A survey drone needs a fixed fin on its tail boom that carries the rudder, the rudder's servo and the pilot's radio antenna. Take the front of two 4 mm carbon rods as datum, where it leaves the boom's top; the second stands 49 mm aft, and each offers 12 mm. The boom's top is a flat seat there, with the fin's own outline, and ends 55 mm aft. The rudder's hinge line passes a point 68 mm aft and 21 mm up, raked back 30°, with hinges 8 mm below and 75 mm above that point along it. The servo, 23.5 × 8 × 22 mm in a metal case, has its shaft 36 mm ahead of the hinge line and parallel to it, and its arm square to that line from the same point, so 37 mm aft and 39 mm up; its lead goes down through a slot in the boom, 7 mm wide, from 6 to 41 mm aft. The antenna, an 868 MHz dipole of 4 × 110 mm, must stand clear of carbon and metal, with its lead coming up through the boom 27.5 mm ahead of the datum. Propeller blades sweep past from 177 mm aft. Expect a side load of 5 N at 63 mm height, and snow at −30 °C. We build 30 a year.

The antenna settles the material: it has to sit inside something that radio passes, so carbon skins are out. Printed PA12 is transparent to it and lets me form the antenna's bore, the servo's pocket and the hinge seats with the shell.

The antenna lies in the nose, leaning back 47° along the leading edge. It is bonded at the bottom and steadied near its tip. It touches neither carbon nor metal, but the front rod comes within 7 mm of it and the servo's case within 8.5 mm. That is close enough to detune a dipole, so its match and range must be measured with rods and servo in place before the first flight. The root is 15 mm thick and 131 mm long with the rudder's share, which covers the 8 mm servo and leaves room for a cover flush with the skin.

The side load gives 5 N × 63 mm = 0.3 N m at the root. Both rods together have a section modulus of 12.6 mm³, so they see about 25 MPa even without help from the glued rim. They stand in solid blocks with 0.2 mm a side for epoxy. The skin is about 1 mm, and above 126 mm, where the section gets too thin to hollow, the fin is solid.

The part in FreeCAD (millimetres):

```python
"""Fin. x runs forward, y up and z to the right; the brief's datum lies at (-347, 164, 0)."""

import math
import FreeCAD as App
import Part
from FreeCAD import Vector

HERE = App.Placement()
X, Y, Z = Vector(1, 0, 0), Vector(0, 1, 0), Vector(0, 0, 1)
FAR = 60  # a cut or a rib that runs right through
SKIN = 0.9
RIB = 1.0
GLUE, PLAY = 0.2, 0.2  # a side, where a part is bonded into a printed seat or lies in one
SLIM = ((0, 0), (0.01, 0.27), (0.04, 0.52), (0.1, 0.77), (0.2, 0.95), (0.32, 1), (0.45, 0.94), (0.6, 0.77), (0.75, 0.54), (0.88, 0.29), (1, 0))
# span y, leading edge x, trailing edge x, thickness
FIN_FOIL = ((164, -305, -436, 15), (180, -326, -443, 14.5), (215, -364, -459, 13), (270, -423, -484, 9), (305, -461, -499, 6), (325, -486, -508, 3))
FIN_EDGE = 1  # thickness of the trailing edge
FOIL_STEPS = (0.1, 0.2, 0.32, 0.45, 0.57, 0.68, 0.78, 0.87, 0.94, 1)
ROOT_RIB = 1.3
HINGE_GAP = 0.4
HORN_T = 2
WING_SERVO_FRONT, WING_SERVO_BACK, WING_SERVO_T, WING_SERVO_H, WING_SERVO_Y = 6, 17.5, 8, 22, -3
COVER_Y, COVER_SCREWS, COVER_T = (-32, 8), (-29, 5), 1.2
KNUCKLE_D = 3.4
POINT_D = 2
POINT_L = 11
FIN_ROOT, FIN_TOP, FIN_HOLLOW, FIN_NOTCH = FIN_FOIL[0][0], FIN_FOIL[-1][0], 290, -402
FIN_RODS = (-347, -396)
FIN_ROD_D = 4
FIN_ROD_L = 24
PILOT_22 = 1.7
DIPOLE_D, DIPOLE_L, DIPOLE_X, DIPOLE_RAKE, DIPOLE_SUNK = 4, 110, -319.5, 47, 4  # the pilot's antenna, in the fin's nose


def put(frame, at, z=Z, x=None):
    """A place within a frame, by its origin and its z and x axes."""
    x = x or (X if abs(z.x) < 0.9 else Y)
    return frame * App.Placement(Vector(*at), App.Rotation(x, z.cross(x), z, "ZXY"))


def block(xs, ys, zs, at=HERE):
    """A box between two x, two y and two z; one number stands for plus and minus."""
    spans = [s if isinstance(s, tuple) else (-s, s) for s in (xs, ys, zs)]
    box = Part.makeBox(*(b - a for a, b in spans), Vector(*(a for a, _ in spans)))
    return box.transformed(at.toMatrix())


def pin(d, z0, z1, at=HERE):
    return Part.makeCylinder(d / 2, z1 - z0, Vector(0, 0, z0)).transformed(at.toMatrix())


def steps(first, last, count):
    return [first + (last - first) * k / (count - 1) for k in range(count)]


def blend(rows, s):
    """The row at s, on curves that pass through the given rows and never overshoot them."""
    rates = [[(v - u) / (b[0] - a[0]) for u, v in zip(a, b)] for a, b in zip(rows, rows[1:])]
    slopes = [rates[0], *([2 * p * q / (p + q) if p * q > 0 else 0 for p, q in zip(a, b)] for a, b in zip(rates, rates[1:])), rates[-1]]
    k = min(max(sum(r[0] <= s for r in rows) - 1, 0), len(rows) - 2)
    h = rows[k + 1][0] - rows[k][0]
    t = (s - rows[k][0]) / h
    return [(1 + 2 * t) * (1 - t) ** 2 * a + t * (1 - t) ** 2 * h * p + t * t * (3 - 2 * t) * b + t * t * (t - 1) * h * q for a, b, p, q in zip(rows[k], rows[k + 1], slopes[k], slopes[k + 1])]


def foil_point(y, share, face):
    """At span y and that share of the chord: on the right face (1) or the left face (-1)."""
    _, front, rear, thick = blend(FIN_FOIL, y)
    half = thick / 2 * blend([(math.sqrt(a), b) for a, b in SLIM], math.sqrt(share))[1] + FIN_EDGE / 2 * share ** 2
    return Vector(front + share * (rear - front), y, face * half)


def foil_section(y, wall=0):
    """The aerofoil at span y, or the room inside its skin."""
    last = 1

    def deep(share):
        return foil_point(y, share, 1).z - foil_point(y, share, -1).z

    def rim(s):
        return foil_point(y, s * s * last, 1 if s > 0 else -1)

    if wall:
        for _ in range(6):
            last -= (deep(last) - 2 * wall - 1) / (deep(last) - deep(last - 0.01)) * 0.01
    marks = [*(-s for s in FOIL_STEPS[::-1]), 0, *FOIL_STEPS]
    points = [rim(s) for s in marks]
    if wall:
        points = [p + Y.cross(rim(s + 0.005) - rim(s - 0.005)).normalize() * -wall for p, s in zip(points, marks)]
    curve = Part.BSplineCurve()
    curve.interpolate(Points=points, Parameters=[float(s) for s in marks])
    return Part.Wire([curve.toShape(), Part.LineSegment(points[-1], points[0]).toShape()])


def foil_solid(stations, wall=0):
    return Part.makeLoft([foil_section(y, wall) for y in stations], True, False, False, 8)


def rib(y0, y1, posts, last=0.7, flange=2.4):
    """A rib from y0 to y1, with lightening holes between its posts (x, half width)."""
    _, front, rear, _ = blend(FIN_FOIL, y0)
    share = lambda x: (front - x) / (front - rear)
    ends = [0.07, *(share(x + sign * half) for x, half in sorted(posts, reverse=True) for sign in (1, -1)), last]
    plate = block((rear - 5, front + 5), (y0, y1), FAR)
    for a, b in zip(ends[::2], ends[1::2]):
        if (b - a) * (front - rear) > 5:
            rim = [foil_point(y0, s, face) - Z * (face * flange) - Y for face, run in ((1, steps(a, b, 3)), (-1, steps(b, a, 3))) for s in run]
            plate = plate.cut(Part.Face(Part.makePolygon(rim + rim[:1])).extrude(Y * (y1 - y0 + 2)))
    return plate


def hinge_line(root, tip):
    along = (tip - root).normalize()
    forward = (X - along * along.x).normalize()
    return put(HERE, root, forward.cross(along), forward)


RUDDER = hinge_line(Vector(-415, 185, 0), Vector(-496, FIN_TOP, 0))
RUDDER_START, RUDDER_END, RUDDER_REACH, RUDDER_POINTS = -FAR, 200, 36, (-8, 75)
DIPOLE_WAY = Vector(-math.sin(math.radians(DIPOLE_RAKE)), math.cos(math.radians(DIPOLE_RAKE)), 0)
DIPOLE = put(HERE, (DIPOLE_X, FIN_ROOT, 0), DIPOLE_WAY, Z)  # in the fin's frame


def servo_bay():
    """Solid round the servo, the hinge points and the cut-out of the rudder."""
    return [
        block((RUDDER_REACH - WING_SERVO_BACK - 1.3, RUDDER_REACH + 10.3), (COVER_Y[0] - 1.2, COVER_Y[1] + 1.2), (-FAR, WING_SERVO_T / 2 + 1.2), RUDDER),
        block((-FAR - 20, HINGE_GAP + RIB), (RUDDER_START - 1.8, RUDDER_END + 1.8), FAR, RUDDER),
        *(block((0, POINT_L + 1.2), (y - 3, y + 3), FAR, RUDDER) for y in RUDDER_POINTS),
    ]


def hinge_holes():
    holes = []
    for y in RUDDER_POINTS:
        holes.append(pin(KNUCKLE_D + 0.8, -2, 2, put(RUDDER, (0, y, 0), Y)))
        holes.append(pin(POINT_D + 2 * GLUE, 0, POINT_L, put(RUDDER, (0, y, 0), X)))
    return holes


def arm_slot():
    return block((RUDDER_REACH - 7.5, RUDDER_REACH + 7.5), (WING_SERVO_Y - 0.1, HORN_T / 2 + 0.6), (-FAR, WING_SERVO_T / 2), RUDDER)


def cover_screws():
    return [(RUDDER_REACH - 6, y, -WING_SERVO_T / 2 - COVER_T) for y in COVER_SCREWS]


def servo_pocket():
    reach, low, high = RUDDER_REACH, -WING_SERVO_T / 2, WING_SERVO_T / 2
    return [
        block((reach - WING_SERVO_BACK - PLAY, reach + WING_SERVO_FRONT + PLAY), (WING_SERVO_Y - WING_SERVO_H - PLAY, WING_SERVO_Y + PLAY), (low - 1, high), RUDDER),
        block((reach - WING_SERVO_BACK - PLAY, reach + 9 + PLAY), (COVER_Y[0] - PLAY, COVER_Y[1] + PLAY), (-FAR, low), RUDDER),
        arm_slot(),
        pin(4, 0, 12, put(RUDDER, (reach - 13, WING_SERVO_Y - WING_SERVO_H + 1, 0), Y * -1)),  # the servo's lead
        *(pin(PILOT_22, 0, 8, put(RUDDER, screw)) for screw in cover_screws()),
    ]


def surface_cut_out():
    return [block((-FAR - 20, HINGE_GAP), (RUDDER_START - 0.8, RUDDER_END + 0.8), FAR, RUDDER), *hinge_holes()]


fin_skin = foil_solid(steps(FIN_ROOT, FIN_TOP, 11))
fin_room = foil_solid(steps(FIN_ROOT - 0.5, FIN_HOLLOW, 9), SKIN + 0.1).translated(Vector(-0.7, 0, 0))  # set back from the raked leading edge

rods = [put(HERE, (x, FIN_ROOT, 0), Y) for x in FIN_RODS]
frames = rib(FIN_ROOT - 1, FIN_ROOT + ROOT_RIB, [(FIN_RODS[0] + 17, 22)], 0.62).multiFuse([
    pin(DIPOLE_D + 2.5, -5, 18, DIPOLE),  # the antenna is bonded here, and steadied near its tip
    block(FAR, DIPOLE_D / 2 + 1.5, (DIPOLE_L - 10, DIPOLE_L - 8), DIPOLE),
    *servo_bay(),
    block((FIN_NOTCH - FAR, FIN_RODS[1] + 12), (FIN_ROOT - 1, FIN_ROOT + FIN_ROD_L - 4), FAR),
    *(block(FIN_ROD_D / 2 + 1.2, FAR, (-1, FIN_ROD_L / 2 + 1.2), at) for at in rods),
]).removeSplitter()

cuts = [
    *surface_cut_out(),
    *servo_pocket(),
    pin(DIPOLE_D + 2 * GLUE, -5, DIPOLE_L + DIPOLE_SUNK, DIPOLE),
    *(pin(FIN_ROD_D + 2 * GLUE, -1, FIN_ROD_L / 2, at) for at in rods),
]
fin = fin_skin.cut(fin_room.cut(frames))
fin = fin.cut(cuts[0].multiFuse(cuts[1:]).removeSplitter())

result = fin.removeSplitter()
Part.show(result)
```
